Current from a drone's eight motor controllers comes back through this conductor to two battery leads: about 380 A hovering, 920 A at short peaks, a quarter of it from each arm of the aircraft.

From its centre, four diagonals point to the arms. On each, two connector sockets stand on its upper face, 8.5 mm either side of the diagonal. A socket's foot is 14 mm square and centred 65 mm out, with an M5 thread that opens downward. The sockets are fitted before the conductor goes into the bay. The leads are bolted on later, from above only, by M8 lugs with 15 mm palms at x = 76, y = ±11.

It rests on insulating bosses, with small screws 48 mm out on each diagonal and at (56, 0). An insulating floor lies 8 mm below its underside, and a live plate 15 mm above its top. The bay is dry. Quantity: 100 a year.

The sockets fix the outline: a cross. Two feet side by side take 31 mm, so the arms are 32 mm wide, and they reach 72 mm out to support each foot fully. A tab 42 mm wide runs to x = 87 for the lugs.

It is laser-cut from 2 mm copper and tinned. The tab carries everything: at its screw hole 77 mm² is left, so 380 A makes about 4.9 A/mm². An arm carries 95 A through at least 57 mm², under 2 A/mm², so width there follows the sockets and not the current.

The sockets are screwed on from below through 5.5 mm holes while the plate is still on the bench. The lugs come when its underside is closed off, so they get two 10.5 mm holes for M8 clinch nuts. These hang 5.5 mm down and clear the floor by 2.5 mm. Five 3.4 mm holes fix the plate to its bosses, and its corners are rounded by 2 mm.

CAD program (CadQuery, mm):

```python
"""Return plate. Minus: the tab points to +x, and each arm of the cross carries two motor sockets."""

import math
import cadquery as cq

ARM_ANGLES = (45, 135, 225, 315)  # nose right, nose left, tail left, tail right
SIDES = (1, -1)
CORNERS = ((1, 1), (-1, 1), (-1, -1), (1, -1))
CLEAR = {3: 3.4, 4: 4.5, 5: 5.5, 6: 6.6, 8: 9}
CLINCH_HOLE = {4: 5.4, 5: 6.4, 8: 10.5}
BUS_T = 2
BUS_TAB = (87, 21)
RETURN_ARM = (72, 16)
LUG_AT = (76, 11)
RETURN_SCREW_R = 48
TAB_SCREW_X = 56
FUSE_RS = (35, 65)
SOCKET_ASIDE = 8.5


def polar(r, angle, aside=0):
    a = math.radians(angle)
    return r * math.cos(a) - aside * math.sin(a), r * math.sin(a) + aside * math.cos(a)


def four(x, y):
    return [(sx * x, sy * y) for sx, sy in CORNERS]


RETURN_SCREWS = [polar(RETURN_SCREW_R, a) for a in ARM_ANGLES] + [(TAB_SCREW_X, 0)]
TERMINAL_HOLES = [polar(FUSE_RS[1], a, s * SOCKET_ASIDE) for a in ARM_ANGLES for s in SIDES]

(reach, half), (arm_reach, arm_half) = BUS_TAB, RETURN_ARM
part = cq.Workplane("XY").box(reach, 2 * half, BUS_T, centered=(False, True, False))
for angle in ARM_ANGLES[:2]:
    arm = cq.Workplane("XY").rect(2 * arm_reach, 2 * arm_half).extrude(BUS_T)
    part = part.union(arm.rotate((0, 0, 0), (0, 0, 1), angle))
part = part.edges("|Z").fillet(2)

for d, holes in ((CLEAR[5], TERMINAL_HOLES), (CLINCH_HOLE[8], four(*LUG_AT)[::3]), (CLEAR[3], RETURN_SCREWS)):
    part = part.faces(">Z").workplane(origin=(0, 0, 0)).pushPoints(holes).hole(d)

result = part
```
